A spring-loaded driver in a tool holder's end cover needs an outer stop that can be taken off to service it. The driver is a round piston, 17.96 mm in diameter, with a 16.9 mm button end that the operator reaches with a key.

The datum is the flat pad on the cover that your part sits on. At rest the button's end should lie 3 mm above the pad. The piston's edge is a 45° cone that narrows to the button between 2.2 and 2.75 mm above the pad. The spring pushes outward with 17 N, and the driver snaps back each time the key is withdrawn.

There is room for 40 x 32 mm round the driver's axis. Chips and coolant land here, and nothing should stick up to catch them.

With 17 N behind the driver, strength is no issue, and a flat plate of C45 does the job, milled from bar and blackened.

It is 3 mm thick, so the button ends flush with it. The hole is 18.2 mm at the pad and closes to 17 mm through a 45° cone only 0.6 mm wide. A square step would hold the piston too, but chips would lodge on it and keep the driver from coming fully back. On the cone they slide off.

Four countersunk M4 screws lie flush, on 26.5 x 15.5 mm. That spacing keeps about 2.3 mm of metal between their heads and the hole. With the heads inside the edge, the plate comes out at 36 x 28 mm, with 3.5 mm corner chamfers. A shallow ledge runs along both long sides.

CAD program (build123d, mm):

```python
"""Guide plate. The cover's pad lies at z = 40.5, with z rising outward; the driver's axis is at x = -7.5, y = 0."""

from build123d import *

CAM_X = -7.5
PLATE, PLATE_C, PLATE_PITCH, PAD_TOP, PLATE_TOP, LEDGE = (36, 28), 3.5, (26.5, 15.5), 40.5, 43.5, (1.3, 1.7)
PISTON_D = 18
BUTTON_D = 17
UNDER = (Align.CENTER, Align.CENTER, Align.MAX)


def on_lip(r):
    """The guide plate's conical stop, from which chips slide off."""
    return r, PLATE_TOP - 0.3 + BUTTON_D / 2 - r


PLATE_IN = [(PISTON_D / 2 + 0.1, PAD_TOP), on_lip(PISTON_D / 2 + 0.1), on_lip(BUTTON_D / 2), (BUTTON_D / 2, PLATE_TOP)]


def corners(w, h, x=0):
    return [(x + a * w / 2, b * h / 2) for a in (-1, 1) for b in (-1, 1)]


def bored(*wall):
    """The room inside a turned wall."""
    with BuildPart() as hole:
        with BuildSketch(Plane.XZ):
            Polygon((0, wall[0][1]), *wall, (0, wall[-1][1]), align=None)
        revolve(axis=Axis.Z)
    return hole.part


def plate_outline():
    with BuildSketch() as outline:
        with Locations((CAM_X, 0)):
            Rectangle(*PLATE)
        chamfer(outline.vertices(), PLATE_C)
    return outline.sketch


with BuildPart() as plate:
    with BuildSketch(Plane.XY.offset(PAD_TOP)):
        add(plate_outline())
    extrude(amount=PLATE_TOP - PAD_TOP)
    with Locations(*[(CAM_X, side * PLATE[1] / 2, PLATE_TOP) for side in (1, -1)]):
        Box(PLATE[0], 2 * LEDGE[0], LEDGE[1], align=UNDER, mode=Mode.SUBTRACT)
    add(Pos(CAM_X, 0) * bored(*PLATE_IN), mode=Mode.SUBTRACT)
    with Locations(*[(x, y, PLATE_TOP) for x, y in corners(*PLATE_PITCH, CAM_X)]):
        CounterSinkHole(2.25, 4.5, PLATE_TOP - PAD_TOP, 90)

result = plate.part
```
